Twelve of these members tie together the two side plates of a small walking robot and set the width of its body.
- The plates' inner faces are 50.8 mm apart. Each plate is 1.6 mm thick, with a 3.1 mm clearance hole on the member's axis.
- A 4-40 screw, 6.35 mm long under its head, comes through each plate.
- Some members stand with their axis 3.4 mm from a plate's edge and may overhang it by 0.6 mm, so the section may be at most 8 mm across.
- The battery tray lies on three of the members, its underside 3.2 mm above their axes. It is bolted to one plate at that height, by 2.18 mm screws in 2.3 mm holes.
- A leg's load tips the plate and pushes or pulls one member with up to 30 N.
- Students take the body apart often, with hand tools, and the member must not spin with its screw.
- Dry indoor use. 2,400 are needed a year.

Length matters most: 50.8 mm with square ends, since these faces set the plates apart. I cut it from 6.35 mm hexagon bar in 6061-T6. The flats take a spanner while the screw is turned, which round bar wouldn't, and the bar needs no work on its outside. Across the corners it measures 7.3 mm, within the 8 allowed. Half the 6.35 mm across the flats puts the tray at its 3.2 mm, so the three members under it are tightened with a flat up: a corner there would lift it 0.5 mm, and its screws wouldn't go in.

Each screw enters 6.35 - 1.6 = 4.75 mm. I tap 6 mm deep so that it never bottoms before it clamps, and drill to 8 mm to give the tap room. A 3.3 mm countersink starts the screw and keeps a burr off the seating face.

Strength decides nothing: round the thread about 28 mm² of metal remains, so 30 N makes 1 MPa. The 1.75 mm wall beside the thread is there for repeated tightening.

CAD program (FreeCAD, mm):

```python
"""Cross standoff."""

import math

import FreeCAD as App
import Part
from FreeCAD import Vector

NO4_D = 2.85
CAGE_W, HEX_AF = 50.8, 6.35
TAP_DEPTH, TAP_DRILL, TAP_DRILL_DEPTH, TAP_MOUTH = 6, 2.25, 8, 3.3
length = CAGE_W

corner_r = HEX_AF / 2 / math.cos(math.radians(30))
corners = [
    Vector(corner_r * math.cos(math.radians(a)), corner_r * math.sin(math.radians(a)), 0)
    for a in range(0, 361, 60)
]
corners[-1] = corners[0]
post = Part.Face(Part.makePolygon(corners)).extrude(Vector(0, 0, length))

# Tapped hole: half section in XZ, mouth at z = 0, going down
profile = Part.makePolygon([
    Vector(0, 0, 0),
    Vector(TAP_MOUTH / 2, 0, 0),
    Vector(NO4_D / 2, 0, -(TAP_MOUTH - NO4_D) / 2),
    Vector(NO4_D / 2, 0, -TAP_DEPTH),
    Vector(TAP_DRILL / 2, 0, -TAP_DEPTH),
    Vector(TAP_DRILL / 2, 0, -TAP_DRILL_DEPTH),
    Vector(0, 0, -TAP_DRILL_DEPTH - 0.3 * TAP_DRILL),
    Vector(0, 0, 0),
])
hole = Part.Face(profile).revolve(Vector(0, 0, 0), Vector(0, 0, 1), 360)

post = post.cut(hole.translated(Vector(0, 0, length)))
post = post.cut(hole.rotated(Vector(0, 0, 0), Vector(1, 0, 0), 180))

result = post
Part.show(result)
```
